Insulating carrier for the two charging pads on the end of a parcel robot.

- Datum: the flat end wall it bolts to, at the midpoint between the pads.
- Wall: 2.5 mm plastic, with holes for two M4 screws at ±10.5 vertically and two M5 studs at ±21 sideways.
- Pads: brass, 24 mm across and 2.5 thick, each with a knurled neck of 8 mm, 3.3 long, and an M5 stud. They must not turn when their nuts are tightened.
- The robot's shell stands 5 in front of the wall, from 25 above the datum upward. The pads' faces must be ahead of it.
- Sprung dock contacts push lightly on the pads at 29.2 V, 8 A, and may slide across while docking.
- Quantity: 1,000 a year.

The block must insulate, stay stable and let contacts slide over it, and acetal does all three. A flat plate with stepped holes is quickly milled from sheet, with no mould to pay back.

At 6 mm thick it puts the pads 1 mm ahead of the shell. Each pad sinks 2.5 mm into a 24.4 mm recess and ends flush, so a contact that slides in meets no raised edge. The 3.5 mm left under the pad has a 7.9 mm hole; the 8 mm knurl bites into it and keeps the stud from turning.

The plate is 78 x 42 mm with R4 corners, which leaves 5.8 mm of plastic outside each pad. The two M4 screws are countersunk, and almost 7 mm of acetal separates their heads from the pads' recesses.

The model, in CadQuery:

```python
"""Charging block."""

import cadquery as cq

BLOCK_W = 78
BLOCK_H = 42
BLOCK_T = 6
BLOCK_R = 4
CONTACT_D = 24
CONTACT_T = 2.5
CONTACT_PITCH = 42
BLOCK_SCREW_PITCH = 21
KNURL_SEAT = 7.9
CLEAR = {2.5: 2.9, 3: 3.4, 4: 4.5, 5: 5.5, 6: 6.6}  # ISO 273
SUNK_HEAD = {3: 6.72, 4: 8.96, 5: 11.2}  # ISO 10642
BOTH = (1, -1)
CONTACTS = [(side * CONTACT_PITCH / 2, 0) for side in BOTH]
BLOCK_SCREWS = [(0, side * BLOCK_SCREW_PITCH / 2) for side in BOTH]

block = (
    cq.Workplane("XY")
    .box(BLOCK_W, BLOCK_H, BLOCK_T, centered=(True, True, False))
    .edges("|Z")
    .fillet(BLOCK_R)
    .faces(">Z")
    .workplane(origin=(0, 0, BLOCK_T))
    .pushPoints(CONTACTS)
    .cboreHole(KNURL_SEAT, CONTACT_D + 0.4, CONTACT_T)
    .faces(">Z")
    .workplane(origin=(0, 0, BLOCK_T))
    .pushPoints(BLOCK_SCREWS)
    .cskHole(CLEAR[4], SUNK_HEAD[4], 90)
)

result = block
```
